This part houses the servo that swings a small robot's left arm, and fixes it to the chest. The datum is where the servo's axis meets the outer face of the chest's top bar: x outward, y back, z up.

- The servo is 28.5 mm wide, 34 mm deep from x = 0, and reaches from z = -11.25 to 35.25. Its outer face has M2.5 threads at y = ±11, z = -8 and 32. Its 20.5 mm horn faces outward, and the arm's bracket turns on it from x = 36.5; the bracket is as wide as the horn up to x = 38.5, and wider beyond.
- The bar takes M3 screws at y = 19.5, z = -6 and 26, and at y = -17.5, z = 23.
- A 12 mm torso post rises from below at y = -21.5, leaning outward 47° from vertical. Its centre line ends at x = 22.5, z = -4.5.

The servo peaks at 1.5 N m, and the robot falls on its shoulders. The servo must come out for replacement. Forty a year.

The servo goes in from the bar's side, so the pod is a box open toward the bar, with a 2 mm outer wall that takes the four servo screws. That wall ends at x = 36, 0.5 mm short of the turning bracket. The servo screws' button heads, 1.4 mm high, stand round the bracket's narrow end and clear its wide part by 1.1 mm. A 22 mm hole lets the horn through.

PA12 powder printing gives the closed shape and the slanted post hole without a tool. The pocket has 0.25 mm of play on each side to allow for print tolerance. A tapping screw from the front, in its own boss, then presses on the servo and takes up the play. The recess for its head is 2.75 mm deep, so the 13 mm screw can reach y = -13.25. With a recess 1 mm shallower it would end at y = -14.25, where it only touches a centred servo, and the 0.25 mm behind the servo would stay. The four servo screws must follow the servo back by that 0.25 mm, so their holes are 3.1 mm; in 2.8 mm holes they would stop it after 0.15 mm. They are tightened once the tapping screw has pressed the servo back.

The three chest screws are sunk deep, so they clamp 8.5 mm of nylon next to the bar and not the pod's full depth. Hollow cells in front of and behind the servo save weight.

The post's hole is 12.2 mm. The post steadies the pod, and the pod can still slide off along it to free the servo. The hole ends 1 mm beyond the post, because in a hole that ends where the post does, a post that is slightly long would hold the pod off the bar.

CAD program (CadQuery, mm):

```python
"""Left shoulder pod. The brief's datum lies at x = 44.5, y = 0, z = 208 here; the axes point the same way."""

import math
import cadquery as cq

SHOULDER_Z = 208
BOND = 0.1
CLEAR = {2: 2.4, 2.5: 2.7, 3: 3.4, 4: 4.5}
COUNTERBORE = 6  # for an M3 cap screw
PILOT = {2.2: 1.7, 2.9: 2.3}  # for thread-forming screws in nylon
POST_D = 12
POST_AT = (29, -21.5)
POST_BEND = 47
POST_RADIUS = 30
POST_CORNER_Z = 168
POST_REACH = 52
POST_ROOM = 1  # beyond the post's end, in case the post is slightly long
BAR_HALF = 44.5
CHEST_SCREWS = [(19.5, 202), (19.5, 234)]
POD_FRONT_SCREW = (-17.5, 231)
POD_Y, POD_Z, POD_WALL, POD_CORNER, POD_FLOOR = (-29, 24.5), (195, 245), 2, 3.5, 8.5
POD_SET_SCREW, POD_SET_LENGTH = (52, 220), 13  # x and z of the screw that takes up the servo's play
POD_SET_REACH = 1  # how far that screw can go beyond the front of a centred servo
SERVO_SIZE = (28.5, 46.5, 34)
SERVO_NOSE = 11.25
HORN_D = 20.5
SERVO_HOLES = [(x, y) for y in (8, -32) for x in (-11, 11)]
CUP_PLAY = 0.25
CENTRE = [(0, 0)]
ALONG_Y = cq.Plane((0, 0, 0), (-1, 0, 0), (0, 1, 0))  # u = -x, v = z


def slab(y0, y1, z0, z1, x1):
    """A block from the pod's open side to x1."""
    return (
        cq.Workplane("YZ", origin=(BAR_HALF, 0, 0))
        .center((y0 + y1) / 2, (z0 + z1) / 2)
        .rect(y1 - y0, z1 - z0)
        .extrude(x1 - BAR_HALF)
    )


def rods(d, z0, z1, at=CENTRE, plane="YZ"):
    """Cylinders along the plane's normal, one at each place."""
    return cq.Workplane(plane).workplane(offset=z0).pushPoints(at).circle(d / 2).extrude(z1 - z0)


POST_TANGENT = POST_RADIUS * math.tan(math.radians(POST_BEND / 2))


def post_socket():
    return cq.Plane(
        (POST_AT[0], POST_AT[1], POST_CORNER_Z),
        (0, 1, 0),
        (math.sin(math.radians(POST_BEND)), 0, math.cos(math.radians(POST_BEND))),
    )


POD_X = BAR_HALF + SERVO_SIZE[2] + POD_WALL
POD_SERVO_HOLES = [(x, SHOULDER_Z - y) for x, y in SERVO_HOLES]

width, length, _ = SERVO_SIZE
half, low = width / 2 + CUP_PLAY, SHOULDER_Z - SERVO_NOSE - CUP_PLAY
inner = POD_X - POD_WALL
set_screw = [(-POD_SET_SCREW[0], POD_SET_SCREW[1])]
pod_screws = CHEST_SCREWS + [POD_FRONT_SCREW]

pod = slab(*POD_Y, *POD_Z, POD_X).edges("|X or >X or <Y").fillet(POD_CORNER)

pod = pod.cut(slab(-half, half, low, low + length + 2 * CUP_PLAY, inner))
for y0, y1, z0, z1, r in [
    (POD_Y[0] + 1.6, -half - 1.2, 211, POD_FRONT_SCREW[1] - 4.5, 2),
    (POD_Y[0] + 1.6, -half - 1.2, POD_FRONT_SCREW[1] + 4.5, POD_Z[1] - 1.6, 2.4),
    (half + 1.2, POD_Y[1] - 1.6, CHEST_SCREWS[0][1] + 4.5, CHEST_SCREWS[1][1] - 4.5, 2),
]:
    pod = pod.cut(slab(y0, y1, z0, z1, inner).edges("|X").fillet(r))

pod = (
    pod.union(rods(7.5, POD_Y[0] + 1, -half - 0.6, set_screw, ALONG_Y))
    .cut(rods(PILOT[2.9], POD_Y[0], 0, set_screw, ALONG_Y))
    .cut(rods(COUNTERBORE, POD_Y[0], -width / 2 - POD_SET_LENGTH + POD_SET_REACH, set_screw, ALONG_Y))
    .cut(rods(HORN_D + 1.5, BAR_HALF, POD_X, [(0, SHOULDER_Z)]))
    .cut(rods(2.5 + 2 * CUP_PLAY + 0.1, BAR_HALF, POD_X, POD_SERVO_HOLES))  # these screws follow the servo as its play is taken up
    .cut(rods(CLEAR[3], BAR_HALF, POD_X, pod_screws))
    .cut(rods(COUNTERBORE + 0.2, BAR_HALF + POD_FLOOR, POD_X, pod_screws))
    .cut(rods(POST_D + 2 * BOND, POST_TANGENT, POST_REACH + POST_ROOM, plane=post_socket()))
)

result = pod
```
